This shaft swings the disc of a high-vacuum valve through 90°. Positions are in mm along its axis, from the middle of the valve.

- Body, stainless: a hole of 12, blind at -63 and open to the air at 90. The passage between is 105 across.
- Disc: 100.2 across, already in the body when the shaft goes in. Its flat underside lies 4 from the axis, with M4 threads at ±25 and a hole for a 5 mm dowel at 0.
- Fixed fork: from 90 to 92, with a slot of 9.4. It takes the end thrust; allow 0.1 of play.
- Hand lever: from 95 to 101, with a slot 8.1 wide. It is clamped from the end.

With air on one side only, the disc loads the shaft with 0.8 kN. Turning takes an estimated 7 N m. No air may leak in along the shaft. We make 30 valves a year.

The shaft must slide in under a disc that is already there. Its upper flat therefore runs out at the tip, while the lower one ends at ±50.6. Between the flats it is 8 thick.

It bends most at the dowel's hole. Without help from the disc, with supports 110 apart and each half's force 21 from the middle, that is 398 x (55 - 21) = 13,500 N mm, and 13,500 / 55 = 245 MPa. 304 would yield at about 205, so I turn it from aged 17-4PH. Hard chrome keeps it from galling in the stainless body.

It is 11.94 across. Two O-rings of 2 mm cord, at 72 and 80, keep the air out; their grooves, 8.8 at the root, squeeze them by 20%.

A neck of 9, 2.1 wide, gives the fork its 0.1 of play. The end is drilled M5, so the neck is hollow; twist loads it with 7,000 / 130 = 54 MPa.

Flats 8 apart drive the lever. The shaft ends 0.5 inside the lever's outer face, so that the end screw clamps the lever.

The part in CadQuery (millimetres):

```python
"""Butterfly shaft. z runs from the valve's middle out to the lever; the flats face y, and up is -y, where the disc lies. The disc's flat runs out at the tip, so that the shaft slides in under the disc."""

import cadquery as cq

SIDES = (-1, 1)
PITCH = {3: 0.5, 4: 0.7, 5: 0.8, 6: 1, 8: 1.25, 10: 1.5, 16: 2}
DOWEL_GRIP = 0.02
CLEAR = {3: 3.4, 4: 4.5, 5: 5.5, 6: 6.6, 8: 9, 10: 11}
MAIN_FLAT = 90
MAIN_SHAFT = 12
MAIN_FLATS = 8
MAIN_REACH = 62
MAIN_SHAFT_SEALS = (72, 80)
MAIN_SCREWS = 50
DISC_LIP = 100.2
DISC_DOWEL = (5, 12)
FORK = (36, 16, 2)
FORK_NECK = 9
FORK_PLAY = 0.05
LEVER_T = 6
LEVER_X = 95
LEVER_SCREW = (5, 14)


def tapped(body, d, depth, pitch=None):
    """A blind thread, with the core hole running on below it."""
    pitch = pitch or PITCH[d]
    body = body.faces(">Z").workplane(origin=(0, 0, 0)).hole(d, depth)
    return body.faces(">Z").workplane(origin=(0, 0, 0)).hole(round(d - pitch, 1), depth + 2 * pitch)


def make_ring(inside, outside, height):
    return cq.Workplane("XY").circle(outside / 2).circle(inside / 2).extrude(height)


end, span = LEVER_X + LEVER_T - 0.5, DISC_LIP + 1
shaft = (
    cq.Workplane("XY", origin=(0, 0, -MAIN_REACH))
    .circle((MAIN_SHAFT - 0.06) / 2)
    .extrude(end + MAIN_REACH)
    .faces("<Z")
    .edges()
    .chamfer(1)
)
for z in MAIN_SHAFT_SEALS:
    shaft = shaft.cut(make_ring(8.8, MAIN_SHAFT, 2.8).translate((0, 0, z - 1.4)))
shaft = shaft.cut(
    make_ring(FORK_NECK, MAIN_SHAFT, FORK[2] + 2 * FORK_PLAY).translate((0, 0, MAIN_FLAT - FORK_PLAY))
)

tip_flat = cq.Workplane("XY", origin=(0, -MAIN_FLATS, -MAIN_REACH)).box(
    MAIN_SHAFT, MAIN_FLATS, MAIN_REACH, centered=(True, True, False)
)
shaft = shaft.cut(tip_flat)
for side in SIDES:
    disc_flat = cq.Workplane("XY", origin=(0, side * MAIN_FLATS, 0)).box(MAIN_SHAFT, MAIN_FLATS, span)
    lever_flat = cq.Workplane("XY", origin=(0, side * MAIN_FLATS, LEVER_X)).box(
        MAIN_SHAFT, MAIN_FLATS, LEVER_T, centered=(True, True, False)
    )
    shaft = shaft.cut(disc_flat).cut(lever_flat)

screws = (
    cq.Workplane("XZ")
    .pushPoints([(0, side * MAIN_SCREWS / 2) for side in SIDES])
    .circle(CLEAR[4] / 2)
    .extrude(MAIN_SHAFT / 2, both=True)
)
dowel = cq.Workplane("XZ").circle((DISC_DOWEL[0] - DOWEL_GRIP) / 2).extrude(MAIN_SHAFT / 2, both=True)
shaft = shaft.cut(screws).cut(dowel)

result = tapped(shaft, *LEVER_SCREW)
```
